A finned motor controller sits on top of a drone's arm tube. This part holds it there from below and guides a spray hose out of the tube.

Datum: the tube's axis at the controller's middle; x toward the motor, z up. In mm:

- Tube: 40 diameter, 2 wall, with a 14.5 hole in its underside at x 48.5.
- On two of a drone's four arms, an 8 mm hose leaves through that hole and must not rub on its edge.
- Controller case: 127 long. Its flanks are 43 apart at z 26, under a ledge, and lean inward by 1° going down to z 10. M3 threads at x ±47.5, z 19, square to the flanks.
- The controller weighs about 0.3 kg. It must neither slide nor turn on the tube under rotor vibration, up to 48 Hz.
- Motor mount begins at x 66.
- Pesticide, hosing and sun; 16,000 a year.

I need a U that wraps the tube and overlaps the case's flanks. At this volume it is an injection moulding. PA6-GF30 is stiff enough to hold the case down and withstands washing.

The wall is 2.5 mm. The U ends 0.2 mm below the case's ledge, so the screws draw it against the flanks rather than the ledge. About 1 mm of room remains round the tube, bridged by three narrow ribs that bear on it. They give defined contact without a heavy wall. But they also close off two pockets under the tube. Water gets in at the ends above the ribs, and without an outlet the inboard pocket alone would keep about 3.5 ml of pesticide and washings. So the floor has a 4 mm drain hole in each pocket, at x ±30, through which hosing rinses it; both lie in the mould's direction.

A spout in the floor enters the tube's 14.5 mm hole with a 14.3 mm nose. That one feature stops the controller along and around the arm, but a plain nose would leave about 0.3 mm of play. Friction on the tube can't be trusted to hold it still within that: the screws lie across, so they don't pull the ribs onto the tube. Nor does pressing the saddle up while they are tightened leave a lasting grip: 100 N stretches its flanks by less than 0.001 mm, which creep of the nylon soon undoes. So the nose has four upright crush ribs, 0.3 mm high and bevelled at the top, two in line with the arm and two across it. The hole leaves them about 0.15 mm, so they wedge the nose in it without play. Press the saddle up until its cradle ribs meet the tube, then tighten the screws; their 3.4 mm holes leave 0.2 mm for it. The spout's 10 mm bore lines the hole's edge and passes the 8 mm hose.

The mould opens vertically. The four screw holes lie across that direction, so they are drilled in a jig, which saves side cores.

The part in build123d (millimetres):

```python
"""Controller saddle. Here x is measured from the motor's axis, so the controller's middle lies at x -123.5."""

import math
from collections import namedtuple
from functools import cache
from build123d import *

ADD, CUT, KEEP = Mode.ADD, Mode.SUBTRACT, Mode.INTERSECT
X, Y, Z = Vector(1, 0, 0), Vector(0, 1, 0), Vector(0, 0, 1)
SIDES = (-1, 1)
CENTRE = [(0, 0)]
WALL = 2.5  # mouldings and die castings
DRAFT = 1
CLEAR = {3: 3.4, 4: 4.5, 5: 5.5, 6: 6.6}  # clearance holes, ISO 273 medium
TUBE_D = 40
SPOUT_X, SPOUT_HOLE = -75, 14.5
ESC_X0 = -187
ESC_X1 = -60
ESC_LEDGE_Z = 26
ESC_SKIRT_HALF = 21.5
ESC_SCREW_X, ESC_SCREW_Z = (-171, -76), 19
ESC_MID = (ESC_X0 + ESC_X1) / 2
SPOUT_BORE, SPOUT_Z, SPOUT_TOP = 10, -25, -17
CRUSH_WIDTH, CRUSH_HEIGHT = 0.5, 0.3  # ribs that wedge the spout's nose in the tube's hole
DRAIN_D, DRAIN_X = 4, 30  # to either side of the controller's middle
SADDLE_TOP = ESC_LEDGE_Z - 0.2
Bore = namedtuple("Bore", "at along d depth tapped", defaults=[False])


def corner_arc(before, corner, after, radius):
    """Start, middle and end of the arc that rounds a corner."""
    a, b = (before - corner).normalized(), (after - corner).normalized()
    half = math.radians(a.get_angle(b)) / 2
    setback = radius / math.tan(half)
    return corner + a * setback, corner + (a + b).normalized() * (radius / math.sin(half) - radius), corner + b * setback


def outline(points, radius=0):
    """A sketch through corners (x, y) or (x, y, radius)."""
    corners, runs, edges = [Vector(*p[:2]) for p in points], [], []
    for k, p in enumerate(points):
        r = p[2] if len(p) > 2 else radius
        runs.append(corner_arc(corners[k - 1], corners[k], corners[(k + 1) % len(points)], r) if r else (corners[k],))
    for last, run in zip(runs[-1:] + runs, runs):
        if (run[0] - last[-1]).length > 1e-6:
            edges.append(Edge.make_line(last[-1], run[0]))
        if len(run) > 1:
            edges.append(Edge.make_three_point_arc(*run))
    face = Face(Wire(edges))
    return face if face.normal_at().Z > 0 else outline(points[::-1], radius)


def span(x0, x1, y0, y1, radius=0):
    return outline([(x0, y0), (x1, y0), (x1, y1), (x0, y1)], radius)


def oblong(length, width, radius=0, at=(0, 0)):
    return span(at[0] - length / 2, at[0] + length / 2, at[1] - width / 2, at[1] + width / 2, radius)


def prism(sketch, z0, z1, draft=0):
    """The sketch drawn from z0 to z1, narrowing by draft on the way."""
    rise = Z * abs(z1 - z0)
    solid = Solid.extrude_taper(sketch, rise, draft) if draft else Solid.extrude(sketch, rise)
    return Pos(0, 0, z0) * (solid if z1 > z0 else solid.mirror(Plane.XY))


def pad(sketches, z0, z1, draft=0, on=Plane.XY, mode=ADD):
    """Extrudes one sketch, or a list of them, from z0 to z1 above a plane."""
    add([on.location * prism(s, z0, z1, draft) for s in (sketches if isinstance(sketches, list) else [sketches])], mode=mode)


def posts(points, d, z0, z1, draft=0, on=Plane.XY, mode=ADD):
    """Round bosses or holes, d across at z0, narrowing by draft toward z1."""
    height = abs(z1 - z0)
    planes = [Plane((*p, z0), x_dir=X, z_dir=Z * (z1 - z0)) for p in points]
    tip = d / 2 - height * math.tan(math.radians(draft))
    add([on.location * (Solid.make_cone(d / 2, tip, height, p) if draft else Solid.make_cylinder(d / 2, height, p)) for p in planes], mode=mode)


def drill(bores):
    for d in sorted({b.d for b in bores}):
        add([Solid.make_cylinder(d / 2, b.depth + 0.2, Plane(Vector(b.at), z_dir=b.along).offset(-0.2)) for b in bores if b.d == d], mode=CUT)


def esc_screw_axes():
    """Where each side screw meets the case's skirt, and the skirt's normal there."""
    y = ESC_SKIRT_HALF - (ESC_LEDGE_Z - ESC_SCREW_Z) * math.tan(math.radians(DRAFT))
    return [(Vector(x, side * y, ESC_SCREW_Z), (Y * side).rotate(Axis.X, -side * DRAFT)) for x in ESC_SCREW_X for side in SIDES]


def saddle_section(grow, top=ESC_LEDGE_Z):
    """A U that follows the case's skirt and closes under the tube."""
    lean = math.radians(DRAFT)
    radius = (ESC_SKIRT_HALF - ESC_LEDGE_Z * math.tan(lean)) * math.cos(lean) + grow
    foot = Vector(radius * math.cos(lean), -radius * math.sin(lean))
    with BuildSketch() as section:
        with BuildLine():
            head = foot.X + (top - foot.Y) * math.tan(lean)
            Polyline(foot, (head, top), (-head, top), (-foot.X, foot.Y))
            ThreePointArc((-foot.X, foot.Y), (0, -radius), foot)
        make_face()
    return section.face()


def saddle_bores():
    return [Bore(at + normal * WALL, -normal, CLEAR[3], WALL + 1) for at, normal in esc_screw_axes()]


def saddle_room():
    with BuildPart() as room:
        pad(saddle_section(0, 30), ESC_X0 - 40, ESC_X1 + 40, on=Plane.YZ)
        pad([oblong(2.6, 60, at=(x, 0)) for x in (ESC_X0 + 3, ESC_MID, ESC_X1 - 3)], -24, -3, DRAFT, mode=CUT)  # cradle ribs
        posts(CENTRE, TUBE_D, ESC_X0, ESC_X1, on=Plane.YZ)
    return room.part


def crush_ribs():
    """A cross through the spout's nose; its four ends stand out as the ribs."""
    spout, length = [(SPOUT_X, 0)], SPOUT_HOLE - 0.2 + 2 * CRUSH_HEIGHT
    with BuildPart() as ribs:
        pad([oblong(length, CRUSH_WIDTH, at=spout[0]), oblong(CRUSH_WIDTH, length, at=spout[0])], -22, SPOUT_TOP - 0.2, DRAFT)
        posts(spout, SPOUT_HOLE - 0.9, SPOUT_TOP, -23, -45, mode=KEEP)  # bevels their tops, to lead them into the hole
    return ribs.part


@cache
def saddle_moulding():
    spout = [(SPOUT_X, 0)]
    with BuildPart() as saddle:
        pad(saddle_section(WALL), ESC_X0 - 1, ESC_X1 + 1, on=Plane.YZ)
        pad(span(ESC_X0, ESC_X1, -30, 30), SADDLE_TOP, -30, DRAFT, mode=KEEP)
        posts(spout, 16, -19, SPOUT_Z, DRAFT)
        add(saddle_room(), mode=CUT)
        posts(spout, SPOUT_HOLE - 0.2, -22, SPOUT_TOP, DRAFT)  # enters the tube: locates the controller and guards the hose
        add(crush_ribs())
        posts(spout, SPOUT_BORE, SPOUT_Z, -16, 0.5, mode=CUT)
        posts([(ESC_MID + side * DRAIN_X, 0) for side in SIDES], DRAIN_D, SPOUT_Z, -TUBE_D / 2, 0.5, mode=CUT)  # drain the pockets between the cradle ribs
    return saddle.part


with BuildPart() as saddle:
    add(saddle_moulding())
    drill(saddle_bores())

result = saddle.part
```
